An equipment panel is lowered into a sheet-metal housing from above. To go in freely it is made narrower than the housing, and the gap that remains on its right side has to be filled before the screws are tightened; otherwise they pull the wall inward.

- Gap: 2 mm by drawing, anywhere from 1 to 3 mm in practice.
- The panel's side flange is 418 mm high, with a flat strip 19 mm wide. From its lower end, M5 threads lie at 25 and 409 mm, 9 mm from the strip's rear edge.
- The screws come through the housing wall, through the gap and into the flange.
- The filler goes in from above, after the panel.

It is only clamped. Indoors, dry. One to a machine, 200 a year.

Loose washers would fall into the housing while the screws are being started. One strip over the flange's full 418 mm can be held at its top end and lowered to the right height.

It is laser-cut from stainless sheet, 2 mm thick by drawing. The same outline cut from 1 to 3 mm sheet covers the spread of the gap, so the fitter picks a thickness and files nothing.

At 16 mm wide it stays on the flange's 19 mm flat and off the bend. The two holes are 6.6 mm for M5 screws, so the strip needn't hang exactly in place for them to find their threads. Corners are rounded to 3 mm so that it slides down without catching.

CAD program (OpenSCAD, mm):

```openscad
// Panel shim, lying flat. x is the height in the housing: the lower end is at x = 25, so the holes at 50 and 434 lie 25 and 409 from it. y = 0 is the line of the screws.

$fn = 96;

clearance_6 = 6.6;
panel_v = [25, 443];
panel_shim_t = 2;  // the panel goes in with this much play; the shim is picked from 1 to 3 thick to fill it
panel_shim_wide = 16;
panel_screws = [50, 434];  // height in the housing
corner_r = 3;
eps = 0.01;

// A box between these faces, its corners along z rounded by r.
module block(x0, x1, y0, y1, z0, z1, r) {
    translate([x0, y0, z0])
        linear_extrude(z1 - z0)
            offset(r) offset(delta = -r)
                square([x1 - x0, y1 - y0]);
}

difference() {
    block(panel_v[0], panel_v[1], -panel_shim_wide / 2, panel_shim_wide / 2, 0, panel_shim_t, corner_r);
    for (v = panel_screws)
        translate([v, 0, -eps])
            cylinder(d = clearance_6, h = panel_shim_t + 2 * eps);
}
```
